Two cables, 7 and 10 mm thick, come off a winding loop and go down the middle of a robot's bend joint; where they reach the turning half they must be tied to something that turns with it. The base is a flat steel disc on the joint's axis, held by six M6 screws on a 28 mm radius, 60° apart, two of which may also hold this part. A 33 mm cable mouth in the centre must stay free. The cables lie one above the other, the thinner one lower, with their inner sides 54 mm from the axis and the lower one's underside 10 mm above the disc. From 47 mm radius outward a fixed plate and its screw heads stand up to 4.1 mm above the disc's face. There is 35 mm of headroom. The joint swings ±120° and the loop tugs lightly. 1,200 are needed yearly.

Cable ties are the simplest hold for two cables of different size, so the piece is an upright wing for two ties on a foot under two of the disc's screws.

The foot has 6.6 mm holes and starts 18 mm from the axis, clear of the cable mouth. A 14 mm neck then steps up 6 mm, which passes the fixed heads with 1.9 mm to spare, and turns up again at 54 mm.

The wing is 34 mm wide and carries the cables from 10 to 27 mm above the disc. The ties sit 23 mm apart, so the cables can't pivot on one of them. At each upper corner an ear stands 2 mm higher and stops the tie from sliding off sideways.

The pull is light, so 1.5 mm stainless 304 is enough. It is laser-cut, bent three times and tumbled.

The part in OpenSCAD (millimetres):

```openscad
/* Cable carrier. It stands on the disc, steps over the fixed plate's screws, and holds both cables one above the other; an ear keeps each tie on. */

$fn = 96;
eps = 0.01;

free = 6.6;  // clearance holes
pivot_r = 28;
pivot_count = 6;
carrier_thick = 1.5;
carrier_neck = 14;
carrier_foot = [18, 36, 21];
carrier_riser = 42;
carrier_jog = 6;
carrier_r = 54;
carrier_half = 17;
carrier_wing = 10;
carrier_ear = 2;
tie_y = 11.5;
tie_wide = 4.8;
power_d = 10;
signal_d = 7;

carrier_holes = [for (side = [-1, 1]) polar(pivot_r, side * 180 / pivot_count)];
carrier_top = carrier_wing + signal_d + power_d;
carrier_foot_half = [
    [carrier_foot[0], carrier_foot[2]],
    [carrier_foot[1] - 5, carrier_foot[2]],
    [carrier_foot[1], carrier_neck / 2]
];
ear_y = tie_y + tie_wide / 2 + 0.5;
carrier_wing_half = [
    [carrier_wing, carrier_neck / 2],
    [carrier_wing, carrier_half],
    [carrier_top + carrier_ear, carrier_half],
    [carrier_top + carrier_ear, ear_y],
    [carrier_top, ear_y]
];  // height, y

mid = carrier_thick / 2;
upright = carrier_r - carrier_thick / 2;

function polar(r, angle) = [r * cos(angle), r * sin(angle)];
function reverse(list) = [for (i = [len(list) - 1 : -1 : 0]) list[i]];

// Points on the +y side, then their mirror images on the way back.
function both(half) = concat(half, [for (p = reverse(half)) [p.x, -p.y]]);

function unit(v) = v / norm(v);
function right(v) = [v.y, -v.x];

// One side of a path with square corners, rounded at r and shifted to the right.
function side(points, r, shift) =
    let (n = len(points) - 1)
    [
        points[0] + shift * right(unit(points[1] - points[0])),
        for (i = [1 : n - 1])
            let (
                a = unit(points[i] - points[i - 1]),
                b = unit(points[i + 1] - points[i]),
                centre = points[i] + r * (b - a),
                bend_r = r + cross(a, b) * shift
            )
            for (t = [0 : 360 / $fn : 90])
                centre + bend_r * (a * sin(t) - b * cos(t)),
        points[n] + shift * right(unit(points[n] - points[n - 1]))
    ];

// A flat piece with round holes of diameter d.
module plate(points, thick, d, places) {
    linear_extrude(thick)
        difference() {
            polygon(points);
            for (p = places)
                translate(p) circle(d = d);
        }
}

// A strip bent at one thickness of inner radius along its centre line.
module bent(points, thick, wide) {
    rotate([90, 0, 0])
        linear_extrude(wide, center = true)
            polygon(concat(
                side(points, 1.5 * thick, thick / 2),
                reverse(side(points, 1.5 * thick, -thick / 2))
            ));
}

module carrier() {
    plate(both(carrier_foot_half), carrier_thick, free, carrier_holes);

    // The ends run eps into the foot and the wing.
    bent([
        [carrier_foot[1] - eps, mid],
        [carrier_riser, mid],
        [carrier_riser, mid + carrier_jog],
        [upright, mid + carrier_jog],
        [upright, carrier_wing + eps]
    ], carrier_thick, carrier_neck);

    translate([carrier_r - carrier_thick, 0, 0])
        rotate([90, 0, 90])
            linear_extrude(carrier_thick)
                polygon([for (p = both(carrier_wing_half)) [p.y, p.x]]);
}

carrier();
```
